The trip release of a circuit breaker holds its spring-loaded armature without current, and this part supplies the flux: about 200 N of hold against a 90 N spring, across two ring-shaped pole faces of 15/8 mm and 26/22 mm diameter. It sits at the bottom of the armature's steel cup, 22 mm in bore, behind a steel pole piece of 20.8 mm diameter; 2.1 mm is free between them, and a 7.9 mm plunger passes through the middle. Copper bars nearby may reach 110 °C, the armature stops hard after each 6 mm stroke, and 3,000 are made a year.

A ring of 20 × 8.2 × 2 mm, magnetised along its axis, fills the short space behind the pole piece. For 200 N the two pole faces need about 0.19 mWb. Through the ring's 261 mm² that is 0.7 T, a little over half of the 1.28 T that grade N42SH retains, so gaps and leakage have something to draw on. The SH grade also keeps its magnetism near hot copper.

The outside stays 1 mm clear of the cup's wall. If it touched, flux from the front edge would return straight through the wall and miss the pole faces. The bore clears the plunger by 0.15 mm all round.

NdFeB is pressed and sintered, then ground on its faces to thickness; the remaining 0.1 mm is for glue, which takes up the tolerances. It is brittle, so the outer edges have 0.2 mm chamfers. It also rusts, hence the nickel plating.

CAD program (CadQuery, mm):

```python
"""Holding magnet."""

import cadquery as cq

MAGNET_D, MAGNET_BORE, MAGNET_T, GLUE_LINE = 20, 8.2, 2, 0.1  # the glue takes up the tolerances: the pole piece is set flush with the armature's rim on a flat
POLE_L = 4.5
CUP_DEPTH = POLE_L + GLUE_LINE + MAGNET_T

# N42SH, 1.28 T at least, magnetised along its axis
magnet = (
    cq.Workplane("XZ", origin=(0, MAGNET_T - CUP_DEPTH, 0))
    .circle(MAGNET_D / 2)
    .extrude(MAGNET_T)
    .faces("|Y")
    .edges()
    .chamfer(0.2)
    .faces("<Y")
    .workplane(origin=(0, 0, 0))
    .hole(MAGNET_BORE)
)

result = magnet
```
